An outrunner motor on a camera drone turns at up to 8,880 rpm and pulls upward with 25 N. Its shaft joins the rotating cap to two 4 × 9 × 4 ball bearings and centres the propeller hub. Heights from the motor's mounting face: bearings at 0 to 4 and 18.5 to 22.5 mm, the cap's 3.97 mm bore from 23.1 to 31, the hub's 4 mm bore from 31 to 36. A spring between cap and upper bearing preloads the pair with 10 N, so the shaft must be free to slide in both. Below the face there is a 10 mm hole to work in. Six go into each aircraft, 6,000 a year.

One diameter does all three jobs. At 3.99 mm the shaft slides in both bearings, is a press fit of 0.02 mm in the cap, and pilots the hub with 0.01 mm of play. It ends 1 mm below the hub's top, so it never stands proud.

Thrust and preload, 35 N together, must be caught under the lower bearing. A 3.2 mm groove there takes a standard retaining clip. The neck sees 35 / 8 mm² = 4.4 MPa. The shaft runs 1.35 mm past the groove to back the clip up, which makes it 37 mm long.

Sliding fits on a fast shaft want a hard, true surface. I turn it from 420 stainless, harden it to 50 HRC and grind the diameter. Both ends have 0.3 mm chamfers to lead it into the bearings and the hub.

The model, in CadQuery:

```python
"""Motor shaft. Slides through both bearings; its upper end centres the hub."""

import cadquery as cq

FAN_TOP = 31
B684 = (4, 9, 4)
SHAFT_D = B684[0] - 0.01
HUB_T = 5


def turned(profile):
    """A solid of revolution about Z from (radius, height) points."""
    return cq.Workplane("XZ").polyline(profile).close().revolve(360, (0, 0), (0, 1))


r, top = SHAFT_D / 2, FAN_TOP + HUB_T - 1

result = turned([(0, -2), (r - 0.3, -2), (r, -1.7), (r, -0.65), (1.6, -0.65), (1.6, 0), (r, 0), (r, top - 0.3), (r - 0.3, top), (0, top)])  # groove for DIN 6799 3.2
```
